- Shelf for the avionics, 0.26 kg in all, above the top frame plate of a quadcopter. One each, 200 a year.
- Datum: body centre, nose toward −y.
- Units (width × length): flight controller 54 × 72 at the centre; radio 56 × 70 at y −98; signal hub 56 × 40 at y 88; power module 30 × 54 at x −73; receiver 34 × 56 at x 73; compass 26 × 22 at y −158.
- M3 posts may stand on the plate, clear of its openings: 108 × 124 at the centre, 64 × 40 at (0, −112), 56 × 28 at (0, 94), 22 × 36 at (±104, 0).
- Leads rise from below beside the flight controller.
- The blades pass at up to 140 Hz; the shelf must not ring there.
- Canopy walls: 180 mm ahead, 158 mm behind, 140 mm to each side.

Stiffness decides this shelf, because the flight controller's gyroscopes sit on it. A 2 mm sheet of 6061 on many posts is lighter than a thick one on four, so there are ten: four beside the flight controller, four before and behind it, and one each toward nose and tail. With the units on, I estimate the first ring at 220 Hz or more, above the 140 Hz limit; this is still to be tested.

The sheet is laser-cut and anodised, with no bends. Its outline follows the units: 188 mm wide at the two side modules, and narrowing to 40 mm at the nose, where the compass stands.

Four slots, 14 to 16 mm wide, surround the flight controller, so leads come up next to the units they serve.

The model, in OpenSCAD:

```openscad
// Deck. On its ten posts, with the avionics, it is estimated to ring at 220 Hz or more, still to be tested; the blades pass at 140 Hz at most.

$fn = 96;

CLEAR_3 = 3.4;
DECK_T = 2;
DECK_HALF = [[20, -172], [40, -128], [44, -70], [94, -38], [94, 38], [44, 70], [38, 108], [20, 125]];
DECK_POSTS = [[60, 42], [-60, 42], [-60, -42], [60, -42], [0, -140], [0, 118], [36, 68], [-36, 68], [-36, -68], [36, -68]];
DECK_SLOTS = [[0, 52, 60, 16], [0, -50, 44, 14], [38, 0, 14, 44], [-38, 0, 14, 44]];  // x, y, width, length

// A closed outline from its +x half.
function both_sides(half) =
    concat(half, [for (i = [len(half) - 1 : -1 : 0]) [-half[i][0], half[i][1]]]);

module rounded_outline(points, radius) {
    // inner corners
    offset(r = -radius) offset(delta = radius)
        // outer corners
        offset(r = radius) offset(delta = -radius)
            polygon(points);
}

module windows(rows, corner) {
    for (row = rows)
        translate([row[0], row[1]])
            offset(r = corner)
                square([row[2] - 2 * corner, row[3] - 2 * corner], center = true);
}

module holes(points, d) {
    for (p = points)
        translate(p) circle(d = d);
}

linear_extrude(height = DECK_T)
    difference() {
        rounded_outline(both_sides(DECK_HALF), 8);
        holes(DECK_POSTS, CLEAR_3);
        windows(DECK_SLOTS, 5);
    }
```
